Two fans in a drone's nose blow down over a heat sink. They must breathe only from the inlets in the roof above them, not from the warm hull behind. Design the partition; we build 8,000 drones a year.

Coordinates in mm: x from the centreline, y aft, z up. The 25 mm fans are centred at (±14, -117.5) with their tops at z 367. Their M2.5 screws, at x ±4 and ±24, y -107.5, can hold the partition. The nose's inner wall is 68 wide at y -132, with rounded corners, and widens to 113 at y -102. There two round hollows of 27.5 mm diameter open from it, centred at (±47.3, z 388.2).

The roof carries a foam bar, 2.4 wide, across the hull at y -101 with its underside at z 408. Four sensor flexes, 0.3 thick, cross just under that foam at x ±3.5 and ±17, and mustn't be cut.

The partition needs a floor on the fans and a wall up to the roof, so one bent sheet makes both: 1 mm 5052, pierced, blanked and folded once with a 1 mm inside radius. It needs no screws beyond those of the fans.

The floor lies at z 367 and follows the nose's inner wall with about 0.4 mm of play. Two 23 mm holes open it over the fans. The wall stands at y -101, about 112 mm wide, and ends at z 408 against the roof's foam. Round ears of 26.9 mm reach into the two hollows, which would otherwise let hull air past.

A notch 42 mm wide and 1.2 mm deep in the top edge takes the four flexes. The foam swells about 0.5 mm into it, so a narrow slit stays open. The blanked edge would be sharp there, so the piece is tumbled.

The model, in CadQuery:

```python
"""Fan baffle. Parts the room over the fans from the rest of the hull, so that they draw through the roof's inlets only."""

import cadquery as cq

HALF_WIDTH, NOSE_Y = 64, -134
NOSE_HALF = 35
SHOULDER_Y = -95
ROOF_SEAM = 408
EYE_Z = 390.5
NOSE_EYE = (50.7, -124)
ARM_Z = 276
FRAME_HALF_HEIGHT = 15
FRAME_TOP = ARM_Z + FRAME_HALF_HEIGHT
SINK_BACK = -104.5
SINK_RIB = 6
SINK_HEIGHT = 66
SINK_PORT_Y, SINK_TOP = SINK_BACK - SINK_RIB / 2, FRAME_TOP + SINK_HEIGHT
FAN_X, FAN_SIZE, FAN_HOLES, FAN_T = 14, 25, 20, 10
FAN_Y, FAN_TOP = SINK_PORT_Y - FAN_HOLES / 2, SINK_TOP + FAN_T
BAFFLE_Y, BAFFLE_T, BAFFLE_BEND_R, BAFFLE_NOTCH = -101, 1, 1, (42, 1.2)
SIDES = (1, -1)


def mirrored(points):
    """Each point and its twin across x = 0."""
    return [(side * x, *rest) for x, *rest in points for side in SIDES]


def symmetric(half):
    """The corners of an outline from those of its right half."""
    return [*half, *((-x, *rest) for x, *rest in reversed(half))]


NOSE = symmetric([(NOSE_HALF, NOSE_Y), (HALF_WIDTH, SHOULDER_Y)])
NOSE_R, NOSE_INSET = 9, 2.4
HORN_WAIST = (NOSE_EYE[0] - 3.4, NOSE_EYE[1] + 22, EYE_Z - 2.3, 31.5)
FAN_SCREWS = mirrored([(FAN_X + end * FAN_HOLES / 2, SINK_PORT_Y) for end in SIDES])
BAFFLE_BEND_Y, BAFFLE_BEND_Z = BAFFLE_Y - BAFFLE_BEND_R, FAN_TOP + BAFFLE_T + BAFFLE_BEND_R


def baffle_floor():
    """Lies on the fans, and follows the inside of the nose."""
    room = cq.Workplane("XY", origin=(0, BAFFLE_BEND_Y - 60, FAN_TOP)).box(
        2 * HALF_WIDTH, 60, BAFFLE_T, centered=(True, False, False)
    )
    return (
        cq.Workplane("XY", origin=(0, 0, FAN_TOP))
        .polyline(NOSE)
        .close()
        .offset2D(-NOSE_INSET, "intersection")
        .extrude(BAFFLE_T)
        .edges("|Z")
        .edges("<Y")
        .fillet(NOSE_R - NOSE_INSET)
        .intersect(room)
        .pushPoints(mirrored([(FAN_X, FAN_Y)]))
        .circle(FAN_SIZE / 2 - 1)
        .cutBlind(BAFFLE_T)
        .pushPoints(FAN_SCREWS)
        .circle(1.4)
        .cutBlind(BAFFLE_T)
    )


def baffle_wall(width):
    """Reaches into the horns and up to the roof's gasket; the nose's flexes lie in its notch."""
    x, _, z, d = HORN_WAIST
    return (
        cq.Workplane("XZ", origin=(0, BAFFLE_Y, 0))
        .moveTo(0, (BAFFLE_BEND_Z + ROOF_SEAM) / 2)
        .rect(width, ROOF_SEAM - BAFFLE_BEND_Z)
        .extrude(-BAFFLE_T)
        .pushPoints(mirrored([(x, z)]))
        .circle(d / 2 - 2.3)
        .extrude(-BAFFLE_T)
        .pushPoints([(0, ROOF_SEAM)])
        .rect(BAFFLE_NOTCH[0], 2 * BAFFLE_NOTCH[1])
        .cutBlind(-BAFFLE_T)
    )


floor = baffle_floor()
width = floor.val().BoundingBox().xlen
bend = (
    cq.Workplane("XZ", origin=(0, BAFFLE_BEND_Y, BAFFLE_BEND_Z))
    .moveTo(0, -BAFFLE_BEND_R - BAFFLE_T / 2)
    .rect(width, BAFFLE_T)
    .revolve(90, (0, 0, 0), (1, 0, 0))
)

result = floor.union(bend).union(baffle_wall(width))
```
